The forearms of a fast robot hang on Ø20 balls in open plastic cups, and this piece holds one ball. Its centre stands 20 mm off the end of an aluminium bar, Ø20, which has an M10 hole threaded 20 mm deep. The cup's mounting has a flat face 1 mm past the ball's centre on this side, reaching 19 mm out from it and 31 mm along the forearm, and must be free to lean 40° any way. A force of 0.6 kN acts across the ball and reverses 100 times a minute. The ball slides in grease, in air that may be damp after wiping. 300 a year.

The piece bends to and fro at every pick, and its surface must resist wear. 420 stainless hardens, so the ball is induction hardened and ground while neck and thread stay tough.

The neck is Ø9: 0.6 kN at 11.5 mm gives 6.9 Nm and about 96 MPa. Both its corners have R2 against fatigue. The neck widens to a Ø16 collar, whose edge would meet the mounting's face only at about 59° of lean.

The collar seats on the bar. Tightened to 20 Nm, the M10 x 18 thread pulls with about 10 kN, which keeps the collar shut up to some 1.3 kN across the ball. The thread's relief, Ø7.7 with R0.5, then sees little of the bending. Two flats, 13 mm across, take a spanner. The ball's crown has a 6 mm flat.

CAD program (FreeCAD, mm):

```python
"""Ball stud. The origin is the middle of the ball. It bends to and fro at every pick, so its neck and its thread's relief are rounded."""

import math
import FreeCAD as App
import Part
from FreeCAD import Vector

BALL_D = 20
BALL_FLAT_D = 6
STUD_REACH, STUD_NECK_D, STUD_NECK_END, STUD_COLLAR_D, STUD_COLLAR_L, STUD_FLATS = 20, 9, 11.5, 16, 5, 13
STUD_THREAD = 10
STUD_THREAD_L = 18
STUD_RELIEF_D = 7.7
STUD_RELIEF_L = 3
STUD_NECK_R, STUD_RELIEF_R = 2, 0.5


def turned(*profile):
    """A profile of (diameter, z), turned about Z."""
    points = [Vector(d / 2, 0, z) for d, z in profile]
    face = Part.Face(Part.makePolygon(points + points[:1]))
    return face.revolve(Vector(0, 0, 0), Vector(0, 0, 1), 360)


def thread_end(shoulder, length):
    """Profile of the stud's end along +Z from its shoulder: relief, thread, lead-in."""
    relief, lead = shoulder + STUD_RELIEF_L, (STUD_THREAD - STUD_RELIEF_D) / 2
    return [(STUD_RELIEF_D, shoulder), (STUD_RELIEF_D, relief), (STUD_THREAD, relief), (STUD_THREAD, shoulder + length - lead), (STUD_RELIEF_D, shoulder + length), (0, shoulder + length)]


BALL_TOP = math.sqrt(BALL_D ** 2 - BALL_FLAT_D ** 2) / 2

flat_angle = math.degrees(math.asin(BALL_TOP / (BALL_D / 2)))
stud = Part.makeSphere(BALL_D / 2, Vector(0, 0, 0), Vector(0, 0, 1), -flat_angle, 90, 360)
stud = stud.fuse(turned((0, 0), (STUD_NECK_D, 0), (STUD_NECK_D, STUD_NECK_END), (STUD_COLLAR_D, STUD_REACH - STUD_COLLAR_L), (STUD_COLLAR_D, STUD_REACH), *thread_end(STUD_REACH, STUD_THREAD_L))).removeSplitter()
for d, radius in ((STUD_NECK_D, STUD_NECK_R), (STUD_RELIEF_D, STUD_RELIEF_R)):
    stud = stud.makeFillet(radius, [edge for edge in stud.Edges if isinstance(edge.Curve, Part.Circle) and math.isclose(edge.Curve.Radius, d / 2, abs_tol=1e-6)])
for s in (-1, 1):
    y = s * (STUD_FLATS + STUD_COLLAR_D) / 2
    corner = Vector(-STUD_COLLAR_D / 2, y - STUD_COLLAR_D / 2, STUD_NECK_END)
    stud = stud.cut(Part.makeBox(STUD_COLLAR_D, STUD_COLLAR_D, STUD_REACH - STUD_NECK_END, corner))

result = stud
Part.show(result)
```
